Closing the left forearm of a toy robot from the inboard side, this part also holds the elbow together and brakes it. With the elbow axis and the forearm's seam plane as datum, and positions as (forward, up), the outer shell has a hollow spigot reaching 7.2 mm inboard with a 9.2 mm mouth, a screw boss on the axis whose face lies in the seam, another at (29, -6), both for 2.6 x 8 mm screws driven from inboard, and a 3 mm pin socket at (39.5, -6); the upper arm's ring, 10 mm wide with a 12.5 mm bore, turns on that spigot, and a greased 10 x 1.5 mm O-ring must rub in the bore. It traps half of a 10 by 3.6 mm claw stem at (47, -6.5), the robot's shoulder begins 17 mm inboard of the seam, lifting by the claw puts 15 N at 68 mm, and 100,000 are needed each year.

The upper arm's ring has to be held sideways yet stay free to turn, however hard a child drives the screw. So a stud runs from this cover's cheek through the ring and stops on the shell's boss at the seam. The stud, not the screw, sets the cheek 10.3 mm from the seam, which leaves the 10 mm ring 0.3 mm of play.

Next to the cheek the stud steps from 12.3 to 10 mm. With the end of the shell's spigot that makes a groove 2.1 mm wide, and the O-ring in it is squeezed by 17% against the 12.5 mm bore.

The stud is hollow, so the screw head sits deep inside on a 1.7 mm floor and 6.3 mm of thread reaches the boss. The pin at the front is flatted on two sides. The stud already places the cover, and the pin only keeps it from turning.

It is an ABS injection moulding parted at the seam, with the core rising under the cheek.

The part in build123d (millimetres):

```python
"""Left forearm cover. x forward and y up from the elbow axis, z (height) inboard from the seam."""

import functools
import math
from build123d import *

CUT, CLIP = Mode.SUBTRACT, Mode.INTERSECT
WALL = 1.5
DRAFT = 1.0
LEAST_DRAFT = 0.6
SHUT_OFF = 3
PLAY = 0.15
GLAND_L = 2.1
ARM_RING_D = 10
ELBOW_GLAND = 1.25
CLEAR_D = 2.9
WELL_D = 6
WELL_FLOOR = 1.7
PIN_FIT_D = 3
ELBOW_R = 8
RING_W = 10
ELBOW_D = ARM_RING_D + 2 * ELBOW_GLAND
SPIGOT_L = 7.2
STUD_D = 9.2
FOREARM = [(9, -11, 6, 8), (20, -17, 9.3, 11.5), (35, -22.5, 9.3, 13), (47, -21.5, 6.5, 12)]  # forward, bottom, top, half width
WRIST_AT = (47, -6.5)
FOREARM_SCREW, FOREARM_PIN = (29, -6), (39.5, -6)
CLAW_STEM = (10, 3.6)


def rect(x0, x1, y0, y1, r=0):
    return [(x0, y0, r), (x1, y0, r), (x1, y1, r), (x0, y1, r)]


def centred(w, h, r=0, at=(0, 0)):
    return rect(at[0] - w / 2, at[0] + w / 2, at[1] - h / 2, at[1] + h / 2, r)


def outline(corners, grow=0):
    """The face within corners (x, y) or (x, y, radius), grown all round."""
    points = [Vector(c[:2]) for c in corners]
    if sum(a.cross(b).Z for a, b in zip(points, points[1:] + points[:1])) < 0:
        return outline(corners[::-1], grow)
    moved = []
    for before, here, after, corner in zip(points[-1:] + points, points, points[1:] + points[:1], corners):
        a, b = (here - before).normalized(), (after - here).normalized()
        radius = corner[2] if len(corner) > 2 else 0
        moved.append((here + Vector(a.Y + b.Y, -a.X - b.X) * (grow / (1 + a.dot(b))), radius and max(radius + grow * math.copysign(1, a.cross(b).Z), 0.4)))
    with BuildSketch() as sketch:
        Polygon(*[point for point, _ in moved], align=None)
        for point, radius in moved:
            if radius:
                fillet(sketch.vertices().sort_by_distance(point)[0], radius)
    return sketch.face()


def drafted(corners, a, b, draft=DRAFT, grow=0, edge=0):
    """An outline at height a, extruded to b and narrowing on the way; the far edge may be rounded."""
    solid = Solid.extrude(outline(corners, grow), (0, 0, b - a))
    if draft:
        solid = solid.draft([f for f in solid.faces() if abs(f.normal_at().Z) < 0.5], Plane.XY, math.copysign(1, b - a) * draft)
    if edge:
        solid = solid.fillet(edge, solid.faces().sort_by(Axis.Z)[-1 if b > a else 0].edges())
    return Pos(0, 0, a) * solid


def prism(corners, a, b, plane=Plane.XY, mode=Mode.ADD, **how):
    add(plane.location * drafted(corners, a, b, **how), mode=mode)


def revolved(corners, arc=(0, 360), grow=0):
    """A section (radius, height) turned about z."""
    return Rot(0, 0, arc[0]) * Solid.revolve(Plane.XZ.location * outline(corners, grow), arc[1] - arc[0], Axis.Z)


def peg(d, a, b, at=(0, 0), plane=Plane.XY, mode=Mode.ADD, draft=DRAFT, lead=0):
    """A round boss or hole, d across at height a and narrowing toward b, where it may have a lead-in."""
    tip, back = d / 2 - abs(b - a) * math.tan(math.radians(draft)), math.copysign(lead, b - a)
    end = [(tip, b - back), (tip - lead, b)] if lead else [(tip, b)]
    add(plane.location * Pos(*at) * revolved([(0, a), (d / 2, a), *end, (0, b)]), mode=mode)


def locating_pin(at, mode=Mode.ADD):
    """A taper pin below the seam."""
    peg(PIN_FIT_D - PLAY, 0, -5, at, mode=mode, draft=LEAST_DRAFT, lead=0.4)


def sculpted(net, wall=0, ends=(1, 1), ring=False):
    """A smooth solid lofted through rows of control points that run anticlockwise; with wall, the room in it.
    ends: by how many walls the first and the last row move in. A row that is no ring is closed by a line."""
    net = [[Vector(p) for p in row] for row in net]
    rows, count = len(net), len(net[0])

    def way(points, k, wraps=False):
        steps = [points[(i + 1) % len(points)] - points[i] for i in (k - 1, k) if wraps or 0 <= i < len(points) - 1]
        return sum((s.normalized() for s in steps), Vector())

    def inward(i, j):
        if 0 < i < rows - 1:
            return way([row[j] for row in net], i).cross(way(net[i], j, ring)).normalized()
        up = (net[i][count // 3] - net[i][0]).cross(net[i][2 * count // 3] - net[i][0]).normalized()
        return up.cross(way(net[i], j, ring)).normalized() + up * (-ends[1] if i else ends[0])

    net = [[p + inward(i, j) * wall for j, p in enumerate(row)] for i, row in enumerate(net)]
    sections = [net[0]]
    for i in range(1, rows - 1):
        first, last = 1 if i == 1 else 0.5, 1 if i == rows - 2 else 0.5
        for t in (0.25, 0.5, 0.75, 1):
            sections.append([b + (a - b) * (first * (1 - t) ** 2) + (c - b) * (last * t * t) for a, b, c in zip(*net[i - 1:i + 2])])
    if ring:
        return Solid.make_loft([Wire(Edge.make_bspline(s, range(count + 1), 2, periodic=True)) for s in sections])
    knots = [0, 0, *range(count - 1), count - 2, count - 2]
    return Solid.make_loft([Wire([Edge.make_bspline(s, knots, 2), Edge.make_line(s[-1], s[0])]) for s in sections])


CHEEK = RING_W + 2 * PLAY  # from the forearm's seam to the cover's cheek


@functools.cache
def forearm_form(wall=0):
    """One half of the forearm as a solid, from the seam outward; with wall, the room in it."""
    lean = math.tan(math.radians(1.5))
    net = []
    for k, (u, low, high, half) in enumerate(FOREARM):
        mid, tall = (low + high) / 2, (high - low) / 2
        shape = [(1, -0.2), (0.98, 0.45), (0.5, 1), (-0.5, 1), (-0.98, 0.45), (-1, -0.2)]
        net.append([(u + lean * w * half * (-1 if k else 1), mid + v * tall, w * half) for v, w in shape])
    with BuildPart() as form:
        add(sculpted(net, wall))
        split(bisect_by=Plane.XY.offset(-wall / 4))
    return form.part


def wrist_notch(mode):
    prism(centred(8, CLAW_STEM[0] + 0.3, at=WRIST_AT), -1, CLAW_STEM[1] / 2 + 0.1, mode=mode)


@functools.cache
def cover_form(wall=0):
    """The cover's half of the forearm with the root of its cheek; with wall, the room in it."""
    with BuildPart() as form:
        add(forearm_form(wall))
        prism(rect(FOREARM[0][0] + 0.1, 22, -8, -0.5, 2.2), 1, CHEEK + WALL - wall, grow=-wall, edge=0 if wall else 0.8)
        if wall:
            prism(rect(0, FOREARM[0][0] + 0.7 + wall, -15, 12), -2, 14, mode=CUT, draft=-DRAFT)
    return form.part


def ring_room(top, mode):
    prism(rect(-12, FOREARM[0][0] + 1, -13, 10), -1, top, mode=mode, draft=SHUT_OFF)


def forearm_wells(mode):
    for at, d in ((FOREARM_SCREW, WELL_D), ((0, 0), WELL_D - 0.5)):
        peg(d, WELL_FLOOR, 15, at, mode=mode, draft=-DRAFT)
        peg(CLEAR_D, WELL_FLOOR + 1, 0, at, mode=mode, draft=0)


@functools.cache
def make_left_forearm_cover():
    with BuildPart() as bosses:
        peg(WELL_D + 2.8, 0, 14, FOREARM_SCREW, draft=-DRAFT)
        peg(PIN_FIT_D + 0.8, 0, 14, FOREARM_PIN, draft=-LEAST_DRAFT)
        add(forearm_form(WALL / 2), mode=CLIP)
    with BuildPart() as pin:  # flatted toward the stud, so that it only clocks the cover
        locating_pin(FOREARM_PIN)
        prism(centred(PIN_FIT_D - 0.8, 2 * PIN_FIT_D, at=FOREARM_PIN), 0, -6, mode=CLIP)
    with BuildPart() as cover:
        add(cover_form())
        # Cheek, and the stud with the O-ring's seat
        ring_room(CHEEK, CUT)
        prism([(0, -7.6), (14, -7.4), (14, -1.1), (9, -1.1), (5, 4), (0, 4)], CHEEK, CHEEK + WALL - 0.2)
        peg(2 * ELBOW_R, CHEEK, CHEEK + WALL - 0.1)
        add(cover_form(WALL), mode=CUT)
        peg(ELBOW_D - 0.2, CHEEK, SPIGOT_L + GLAND_L, draft=0)
        peg(ARM_RING_D, CHEEK, SPIGOT_L + PLAY, draft=0, lead=0.2)
        peg(STUD_D - 0.2, CHEEK, 0, draft=LEAST_DRAFT, lead=0.3)
        add([bosses.part, pin.part])
        forearm_wells(CUT)
        wrist_notch(CUT)
    return cover.part


result = make_left_forearm_cover()
```
